- Job: carries a robot's elbow motor, and the heads of the screws that clamp the forearm casting to its reducer.
- Datum: the joint's axis; z = 0 on the casting's floor, z up; angles from the forearm's length.
- Casting: 44 H6 bore below z = 0, in a floor 6 mm thick; a round well 61 mm wide above.
- Reducer under the floor: sixteen M3 threads on a 54 mm circle, every 22.5° from 0°. Cap screws at 135° and 315° stay in when the motor is out; their heads, 5.5 wide and 3 high, stand on z = 0.
- Motor: face at z = 10, pilot 30 h6, body 40 mm square with its corners at 45°, 54 mm across them. Two M4 screws on a 46 mm circle, at 45° and 225°, reach 5 mm in.
- The clamping screws go in with the motor already fitted.
- Load: 34 N m peak between casting and reducer.
- 3,000 a year.

The joint holds by friction. 34 N m at a 27 mm radius is 1,260 N, so with a friction of 0.12 twelve screws need 0.9 kN each. Tightened to 3 kN, an M3 head presses with about 200 MPa. C45 takes that; a cast aluminium face yields at about 160.

It is a turned disc, 60 mm across and 10 thick. Its 2 mm spigot, 43.99 mm across, and the 30 mm motor bore are cut in one chucking, so that motor and reducer share an axis.

The twelve holes leave out 45°, 135°, 225° and 315°, where the motor's corners would cover the heads. The other heads stand at least 2 mm clear of the square body, so a key reaches them with the motor on.

Two reliefs underneath, 8 wide and 3.6 deep, clear the screws that stay. The M4 threads are blind, 6.1 deep. Nickel plating keeps off rust.

The part in CadQuery (millimetres):

```python
"""Elbow flange. Twelve screws bear on it and clamp the frame to the reducer; two under its reliefs keep the frame on while the motor is out."""

import math
import cadquery as cq

PITCH = {2.5: 0.45, 3: 0.5, 4: 0.7, 5: 0.8, 6: 1, 8: 1.25, 32: 1.5}
CLEAR = {3: 3.4, 4: 4.5, 6: 6.6, 8: 9}
LEAD_IN = 0.4  # chamfer on bores and spigots
PILOT_PLAY = 0.01  # off the diameter of every spigot: h6 in an H6 seat


def polar(r, angle):
    return r * math.cos(math.radians(angle)), r * math.sin(math.radians(angle))


def bolt_circle(d, count, start=0):
    return [polar(d / 2, start + 360 * k / count) for k in range(count)]


MOTOR_PILOT, MOTOR_BOLTS, MOTOR_BOLT_COUNT = 30, 46, 2
SPLINE_D, INNER_BOLTS = 60, 54
SPLINE_HOLES = 16
PILOT_H = 2
ELBOW_WAY_D = 44
ELBOW_FLANGE_T, HEAD_RELIEF = 10, (8, 3.6)
ELBOW_FLANGE_BOLTS = [p for k, p in enumerate(bolt_circle(INNER_BOLTS, SPLINE_HOLES)) if k % 4 != 2]  # all but those under the motor's corners

spigot, rim, pilot = (ELBOW_WAY_D - PILOT_PLAY) / 2, SPLINE_D / 2, MOTOR_PILOT / 2
flange = (
    cq.Workplane("XZ")
    .polyline([
        (pilot, -PILOT_H), (spigot - LEAD_IN, -PILOT_H), (spigot, LEAD_IN - PILOT_H), (spigot, 0), (rim, 0),
        (rim, ELBOW_FLANGE_T), (pilot + LEAD_IN, ELBOW_FLANGE_T), (pilot, ELBOW_FLANGE_T - LEAD_IN),
    ])
    .close()
    .revolve(360, (0, 0), (0, 1))
)

# reliefs for the keepers' heads, open at the rim
reliefs = (
    cq.Workplane("XY")
    .pushPoints(bolt_circle(INNER_BOLTS + 2 * 5, 2, -45))
    .slot2D(10 + HEAD_RELIEF[0], HEAD_RELIEF[0], -45)
    .extrude(HEAD_RELIEF[1])
)
flange = flange.cut(reliefs)

# screws into the reducer
screws = cq.Workplane("XY").pushPoints(ELBOW_FLANGE_BOLTS).circle(CLEAR[3] / 2).extrude(ELBOW_FLANGE_T)
flange = flange.cut(screws)

# motor screws: thread, tapping drill and drill point
thread_d, thread_depth = 4, 6.1
core = round(thread_d - PITCH[thread_d], 1) / 2
drill_depth = thread_depth + 3 * PITCH[thread_d]
tapped_hole = (
    cq.Workplane("XZ")
    .polyline([
        (0, 0), (thread_d / 2, 0), (thread_d / 2, -thread_depth), (core, -thread_depth),
        (core, -drill_depth), (0, -drill_depth - 0.6 * core),
    ])
    .close()
    .revolve(360, (0, 0), (0, 1))
)
for x, y in bolt_circle(MOTOR_BOLTS, MOTOR_BOLT_COUNT, 45):
    flange = flange.cut(tapped_hole.translate((x, y, ELBOW_FLANGE_T)))

result = flange
```
